Where a round lead leaves a motor under a plastic hood, something has to fill the space between them and keep out dust and water jets. A motor has two such places, both alike, so 100,000 pieces are needed a year.

- The lead is 6 mm thick and smooth. The part can be threaded on from its end.
- The hood has a chamber open at the bottom: an arch 10.8 mm wide at the foot and 9.2 mm high, its sides leaning in by 4°, and 4.5 mm long.
- A flat rubber gasket closes the chamber's bottom. Only a narrow land round the chamber squeezes it, so inside it stands 0.2 mm above the foot. The lead's centre lies 4.5 mm above the chamber's foot.
- The hood comes down from above and is drawn tight by small screws, so the part must not resist with great force.
- A separate sleeve takes any pull on the lead.
- IP65, oil mist.

The part must press on the lead, the arch and the gasket at once, so it is a soft plug in the chamber's own shape, a little too big. NBR stands oil, and compression moulding suits a small solid block.

It is 11.4 mm wide and 9.5 mm high: 0.3 mm of squeeze on each side and, with the 0.2 mm by which the gasket stands up, 0.5 mm in height. The bore is 5.6 mm on a 6 mm lead, and lies 4.5 mm above the foot, so the lead isn't pushed off its line.

Rubber changes shape but not volume. If the block filled the chamber, the hood would not close. At 3 mm long in a 4.5 mm chamber it has room to bulge along the lead, and small screws can draw the hood down.

The section is the same from end to end, so the mould can part at an end face. No flash then lies across the sealing surfaces.

The part in build123d (millimetres):

```python
"""Grommet. The origin is on the lead's centre at one end face, y points up and z along the lead; the foot is at y = -4.5."""

from math import cos, radians, sin
from build123d import *

LEAD_Z = 4.5
VAULT = (10.8, 9.2)
GROMMET_L, GROMMET_BORE, GROMMET_SQUEEZE = 3, 5.6, 0.3


def arch(width, height, plane=Plane.XY, foot=0, lean=4):
    s, c = sin(radians(lean)), cos(radians(lean))
    radius = (width / 2 * c - height * s) / (1 - s)
    x, y = radius * c, foot + height - radius * (1 - s)
    with BuildSketch(plane) as sketch:
        with BuildLine():
            Polyline((-x, y), (-width / 2, foot), (width / 2, foot), (x, y))
            ThreePointArc((x, y), (0, foot + height), (-x, y))
        make_face()
    return sketch.sketch


with BuildPart() as grommet:
    extrude(arch(VAULT[0] + 2 * GROMMET_SQUEEZE, VAULT[1] + GROMMET_SQUEEZE, foot=-LEAD_Z), GROMMET_L)
    Hole(GROMMET_BORE / 2)

result = grommet.part
```
